- Closes the front of an electric cylinder, guides its rod and stops it at the end of travel.
- Datum: the body's front face, z = 0, on the rod's axis; z points out of the body.
- Body: 56.5 mm square; bore 46 mm; four keyways 8 mm wide on the diagonals, out to radius 25.5; M6 threads 17 deep at (±22, ±22).
- Rod: 28 mm, sliding.
- Guide sleeve: 32.06 outside, 15 long, rear end at z = -2. A snap bead of 32.8 lies 2 to 4 mm from that end.
- Wiper: 28 x 36 x 5, pressed in from outside.
- Rubber stop ring: 40 outside, 4 thick, from z = -6 to -2.
- Loads: 520 N sideways from the sleeve; up to 3,600 N outward on the stop ring.
- The joint keeps out dust and splashes.
- Yearly need: 600.

The sleeve must line up with the body's bore, so the pilot and the sleeve's seat are milled in one set-up, from 6061 bar. The pilot is 45.9 mm across and 3 mm long. Four keys on it enter the keyways and clock the cap square to the body.

The seat is 32 mm, so the sleeve goes in tight, and a groove of 33.1 mm catches its bead. The wiper sits in a 36 mm groove behind a 33.5 mm mouth, which holds it without a clip. Elsewhere the bore is 29 mm, clear of the rod. A recess 1 mm deep centres the stop ring.

Four M6 screws share the 3,600 N, 900 N each. Their heads sink 6.5 mm into the 22 mm thick cap. An O-ring of 1 mm cord lies in a 0.8 mm deep groove between keyways and screws, so the cap still seats metal on metal.

CAD program (FreeCAD, mm):

```python
"""Front cap."""

import math
import FreeCAD as App
import Part
from FreeCAD import Vector

LEAD_IN = 0.5  # chamfer at the mouths of the seats
CLEAR = {2.5: 2.9, 3: 3.4, 4: 4.5, 5: 5.5, 6: 6.6}  # clearance holes
FRAME, FRAME_R = 57, 4
TIE_PITCH = 44
TIES = [(x * TIE_PITCH / 2, y * TIE_PITCH / 2) for x, y in ((1, 1), (-1, 1), (-1, -1), (1, -1))]
BODY_SEAL = 52
CORD = 1
CORD_GROOVE_W = 1.5
CORD_GROOVE_DEPTH = 0.8
SPIGOT_L, SPIGOT_D, SPIGOT_PLAY = 3, 45.9, 0.15  # the keyed pilots in the body's ends, and the play of their keys
SPIGOT_FLATS, SPIGOT_FILLET = 43, 1.6  # flats beside the keys make room for the cutter's corner
BUMPER_D = 40
BUMPER_SUNK = 1
BUMPER_PLAY = 0.2
WAY_W = 8
WAY_R = 25.5
WAY_CORNER = 0.6
CAP_L = 22
CAP_SINK_D, CAP_SINK_DEPTH = 10.5, 6.5  # for the screws' heads
SLEEVE_SEAT = 32
SLEEVE_L = 15
BEAD_GROOVE_D, BEAD_GROOVE_Z, BEAD_GROOVE_W = 33.1, 1.8, 2.5  # from the sleeve's rear end
CAP_BORE = 29
WIPER_D, WIPER_W, WIPER_Z, WIPER_MOUTH = 36, 5, 15.5, 33.5  # groove for a 28 x 36 wiper


def upright_edges(shape):
    return [e for e in shape.Edges if e.BoundBox.ZLength > shape.BoundBox.ZLength / 2]


def block(length, width, height, z=0):
    """A box centred on the z axis, standing on z."""
    return Part.makeBox(length, width, height, Vector(-length / 2, -width / 2, z))


def rounded_block(length, width, height, radius, z=0):
    box = block(length, width, height, z)
    return box.makeFillet(radius, box.Edges if False else upright_edges(box))


def blind_hole(shape, d, depth, z, way=1, x=0, y=0):
    """A hole sunk from a face at z whose outward normal is way."""
    return shape.cut(Part.makeCylinder(d / 2, depth, Vector(x, y, z), Vector(0, 0, -way)))


def seat(shape, d, depth, z, way=1):
    """A bore with a lead-in."""
    shape = blind_hole(shape, d, depth, z, way)
    return shape.cut(Part.makeCone(d / 2 + LEAD_IN, d / 2, LEAD_IN, Vector(0, 0, z), Vector(0, 0, -way)))


def cord_groove(shape, bore):
    """The groove for an O-ring in a face."""
    return shape.cut(ring(bore + CORD - CORD_GROOVE_W, bore + CORD + CORD_GROOVE_W, CORD_GROOVE_DEPTH))


def keyed_pilot():
    """What stands in the body's end: the round centres it, and the keys clock it."""
    pilot = Part.makeCylinder(SPIGOT_D / 2, SPIGOT_L, Vector(0, 0, -SPIGOT_L))
    pilot = pilot.common(block(SPIGOT_FLATS, SPIGOT_FLATS, SPIGOT_L, -SPIGOT_L))
    key_l, key_w = 2 * (WAY_R - 2 * SPIGOT_PLAY), WAY_W - 2 * SPIGOT_PLAY
    pilot = pilot.multiFuse([
        rounded_block(key_l, key_w, SPIGOT_L, WAY_CORNER, -SPIGOT_L),
        rounded_block(key_w, key_l, SPIGOT_L, WAY_CORNER, -SPIGOT_L),
    ]).removeSplitter()
    corners = [e for e in upright_edges(pilot)
               if math.hypot(e.CenterOfMass.x, e.CenterOfMass.y) < SPIGOT_D / 2 - 0.1]
    pilot = pilot.makeFillet(SPIGOT_FILLET, corners)
    return pilot.rotated(Vector(0, 0, 0), Vector(0, 0, 1), 45)


def ring(bore, outside, length):
    return Part.makeCylinder(outside / 2, length).cut(Part.makeCylinder(bore / 2, length))


def keyed_spigot(shape):
    """The pilot that centres and clocks a housing in the body, with the seal's groove and the recess for a bumper."""
    shape = shape.fuse(keyed_pilot()).removeSplitter()
    shape = cord_groove(shape, BODY_SEAL)
    return blind_hole(shape, BUMPER_D + BUMPER_PLAY, BUMPER_SUNK, -SPIGOT_L, -1)


cap = rounded_block(FRAME, FRAME, CAP_L, FRAME_R)
cap = keyed_spigot(cap)
cap = blind_hole(cap, CAP_BORE, CAP_L + SPIGOT_L + 2, CAP_L + 1)
cap = seat(cap, SLEEVE_SEAT, SLEEVE_L, BUMPER_SUNK - SPIGOT_L, -1)
cap = blind_hole(cap, BEAD_GROOVE_D, BEAD_GROOVE_W, BUMPER_SUNK - SPIGOT_L + BEAD_GROOVE_Z, -1)
cap = blind_hole(cap, WIPER_D, WIPER_W, WIPER_Z + WIPER_W)
cap = seat(cap, WIPER_MOUTH, CAP_L - WIPER_Z, CAP_L)
for x, y in TIES:
    cap = blind_hole(cap, CLEAR[6], CAP_L + 2, CAP_L + 1, 1, x, y)
    cap = blind_hole(cap, CAP_SINK_D, CAP_SINK_DEPTH, CAP_L, 1, x, y)

result = cap.removeSplitter()
Part.show(result)
```
